Our equipment stand tips back onto two plastic rollers so that one person can wheel it away. Each roller turns between the cheeks of a steel fork, 48 mm apart inside, on an M8 screw with a lock nut. The roller is 47.4 mm long.

Please design the piece that lets us tighten that nut, to about 5 kN, without the cheeks closing on the roller. The roller turns on it. We will bore the roller 0.2 mm over your outside diameter, and anything from 11 to 16 mm suits.

Stand and load weigh 45 kg, so each roller carries 220 N. Floors are indoors but get mopped. We need 60 a year.

The piece has two jobs: a strut between the cheeks and a journal for the roller. A plain tube does both.

Its length is the fork's 48 mm, which leaves the 47.4 mm roller 0.6 mm of end play however hard the nut is pulled. I choose 12 mm tube with a 1.5 mm wall. The 9 mm bore passes the M8 screw freely. The wall's section is π/4 × (12² − 9²) = 49 mm², so 5 kN presses it to about 100 MPa, half of what 304 yields at. A 1 mm wall would stand at about 145 MPa.

On the outside, 220 N over 12 × 47.4 mm is 0.4 MPa, which is little for plastic on smooth steel. Stainless does not rust under a wet mop and needs no coating. The tube is sawn to length and deburred, so that no edge cuts the roller's bore.

The model, in build123d:

```python
"""Roller sleeve."""

from build123d import *

ROLLER_W = 48
ROLLER_SLEEVE_D = 12
TUBE_WALL = 1.5
CUT = Mode.SUBTRACT


def disc(d, at=(0, 0)):
    return Pos(*at) * Face(Wire.make_circle(d / 2))


def prism(faces, start, end, plane=Plane.XY, mode=Mode.ADD):
    """Extrudes one sketch face, or several, between two heights above a plane."""
    for face in faces if isinstance(faces, list) else [faces]:
        extrude(plane.offset(start) * face, amount=end - start, dir=plane.z_dir, mode=mode)


def pocket(faces, start, end, plane=Plane.XY):
    prism(faces, start, end, plane, CUT)


bore = ROLLER_SLEEVE_D - 2 * TUBE_WALL
outside = ROLLER_SLEEVE_D
length = ROLLER_W

with BuildPart() as part:
    prism(disc(outside), 0, length)
    pocket(disc(bore), 0, length)

result = part.part
```
